- Left outer upright of a chair back; it helps to hold a crest rail that people lean on and lift the chair by.
- Datum: where its axis crosses the seat's top face; distances along the axis.
- Seat: pine, grain from front to back, leaning the post 19° back and 6.5° out. The through socket is a 6° cone, 17 mm across at the underside, 49 mm below the datum, and widening upward.
- An oak wedge 16.7 mm wide, tapering from 1.6 to 5 mm, is driven in from below.
- Crest: lower edge at 448 mm, 20 mm thick, socket 11.5 mm across and 25 mm deep. A 4 mm pin crosses crest and post 14 mm above that edge.
- Estimated at the crest, still to be tested: 7.2 Nm and 480 N of pull.
- Lathe limit 300 mm; routers take longer work.
- 200 a year.

The crest allows only an 11.4 mm tenon, so the wood must be strong. In maple, 7.2 Nm and 480 N give about 54 MPa there, half of what breaks it. The neck above the upper vase runs down to the tenon's own diameter, without a step.

The foot is a cone that matches the seat's, with no shoulder, so pressing down tightens it. A kerf 2.5 mm wide and 30 mm deep takes the wedge from below. It lies across the seat's grain, so that the plank does not split. The foot is made 8 mm too long and cut flush afterwards, since a taper's depth varies.

Between the joints run a cone, a ball, a long vase up to 31 mm thick, a ring and a small vase. At some 520 mm the post is routed round. The 4.05 mm pin hole is drilled through crest and post together after gluing, so the two always line up.

The model, in FreeCAD:

```python
"""Left post."""

import FreeCAD as App
import Part
from FreeCAD import Vector
from math import cos, degrees, radians, sin, tan

SEAT_HEIGHT = 450
SEAT_THICK = 46
DECK_Y, DECK_ARCS, DECK_PITCH = 207, [(600, -7.5), (110, -70)], 53
POST = 4  # the post's place on the line of arcs where the uprights stand on the seat, in pitches from the middle
GLUE_PLAY = 0.1
END_CHAMFER = 1
TAPER, TAPER_END, TAPER_PLAY = 6, 17, 0.02  # included angle, small end and glue film of the leg and post sockets
TRIM_STOCK = 8  # tapered tenons are made this much too long, and are cut flush after the glue-up
KERF, KERF_DEEP = 2.5, 30  # sawn into each tapered tenon, across the seat's grain
POST_HOLE, POST_DEEP = 11.5, 25  # in the crest
PIN_D, PIN_PLAY, PIN_UP = 4, 0.05, 14  # stock dowel, glued through both cheeks in a hole that is drilled through crest and post together
POST_NECK = 6
POST_RUNS = [[(40, 26.5)], [(43, 23.5)], [(47, 29), (54, 31), (61, 28), (65, 21.5)],  # cone and ball
             [(70, 16.5), (75, 21)], [(76.5, 27)], [(81, 24.5), (85, 16.5)],  # cove and ring
             [(100, 25.5), (128, 31), (158, 26.5), (180, 18.5), (205, 14.5), (250, 14), (295, 13.5), (312, 13.5), (321, 18)],  # long vase
             [(322.5, 24.5)], [(326.5, 22.5), (330, 16.5)],  # ring
             [(340, 24.5), (353, 27), (368, 23.5), (384, 16), (404, 13), (425, 11.5), (442, POST_HOLE - GLUE_PLAY)]]  # upper vase
CREST_AT, CREST_LEAN, CREST_PITCH = Vector(0, 333, 858.5), 21, 59
CREST_R = 375
CREST_THICK = 20
CREST_DROOP = 11
CREST = App.Placement(CREST_AT, App.Rotation(Vector(1, 0, 0), CREST_DROOP - CREST_LEAN))
STRIP = App.Placement(Vector(0, 0, 0), App.Rotation(Vector(1, 0, 0), -CREST_DROOP))  # the crest's bent strip leans back by this angle from square to its lower edge
LEFT = -1


def deck_point(length):
    """The point at a length along the deck's line of tangent arcs, which all bend to the right."""
    x, y, heading = 0, DECK_Y, 0
    for radius, turn in DECK_ARCS:
        step = min(length, radius * radians(-turn))
        ahead = heading - step / radius
        x += radius * (sin(heading) - sin(ahead))
        y += radius * (cos(ahead) - cos(heading))
        heading = ahead
        length -= step
    return x, y


def frame(origin, along, side):
    """A turning's frame: z along it and x to the side, so that a wedge lies across the seat's grain."""
    along, out = Vector(along).normalize(), Vector(side, 0, 0)
    across = out - along * out.dot(along)
    return App.Placement(origin, App.Rotation(across, along.cross(across), along, "ZXY"))


def crest_place(k, up):
    """The middle of the crest's thickness, k pitches from its centre and up from its lower edge; y points out of its back."""
    turn = k * CREST_PITCH / CREST_R
    y = CREST_R * (cos(turn) - 1)
    point = Vector(CREST_R * sin(turn), y, y * tan(radians(CREST_DROOP)) + up)
    return CREST * STRIP * App.Placement(point, App.Rotation(Vector(0, 0, 1), -degrees(turn)))


def on_crest(k, up):
    return crest_place(k, up).Base


def upright(side):
    """The frame of a post, on the deck."""
    x, y = deck_point(POST * DECK_PITCH)
    foot = Vector(side * x, y, SEAT_HEIGHT)
    return frame(foot, on_crest(side * POST, POST_DEEP / 2) - foot, side)


def taper(end, z):
    """The diameter at z of a tapered socket whose small end lies at the height end."""
    return TAPER_END + 2 * (z - end) * tan(radians(TAPER / 2))


def tenon(end, hole):
    """The runs of a plain tenon with a chamfered end."""
    return [[(end - END_CHAMFER, hole - GLUE_PLAY)], [(end, hole - GLUE_PLAY - 2 * END_CHAMFER)]]


def turning(start, runs):
    """A solid turned about z, from its first height and diameter through the runs."""
    z, d = start
    first = last = Vector(d / 2, 0, z)
    edges = []
    for run in runs:
        points = [last] + [Vector(d / 2, 0, z) for z, d in run]
        if len(run) > 1:
            curve = Part.BSplineCurve()
            curve.interpolate(points)
        else:
            curve = Part.LineSegment(*points)
        edges.append(curve.toShape())
        last = points[-1]
    axis = [last, Vector(0, 0, last.z), Vector(0, 0, first.z), first]
    edges += [Part.LineSegment(a, b).toShape() for a, b in zip(axis, axis[1:])]
    return Part.Face(Part.Wire(edges)).revolve(Vector(0, 0, 0), Vector(0, 0, 1), 360)


side = LEFT

place = upright(side)
to_post = place.inverse()
reach = round((on_crest(side * POST, 0) - place.Base).Length + POST_DEEP)  # above the deck
end = -SEAT_THICK / place.Rotation.multVec(Vector(0, 0, 1)).z  # where the post's axis leaves the seat

tip, root = [(z, taper(end, z) - TAPER_PLAY) for z in (end - TRIM_STOCK, POST_NECK)]
post = turning(tip, [[root]] + POST_RUNS + tenon(reach, POST_HOLE))

# cut flush with the underside of the seat
waste = Part.makeBox(100, 100, 50, Vector(place.Base.x - 50, place.Base.y - 50, SEAT_HEIGHT - SEAT_THICK - 50))
waste.Placement = to_post
post = post.cut(waste)

# what the saw takes out of the tapered tenon
post = post.cut(Part.makeBox(2 * TAPER_END, KERF, 2 * KERF_DEEP, Vector(-TAPER_END, -KERF / 2, end - KERF_DEEP)))

# pin hole, square to the back of the crest
circle = Part.Circle(Vector(0, 0, 0), Vector(0, -1, 0), (PIN_D + PIN_PLAY) / 2)
disc = Part.Face(Part.Wire(circle.toShape()))
for depth in (-CREST_THICK, CREST_THICK):
    pin = disc.extrude(Vector(0, depth, 0))
    pin.Placement = to_post * crest_place(side * POST, PIN_UP)
    post = post.cut(pin)

result = post
Part.show(result)
```
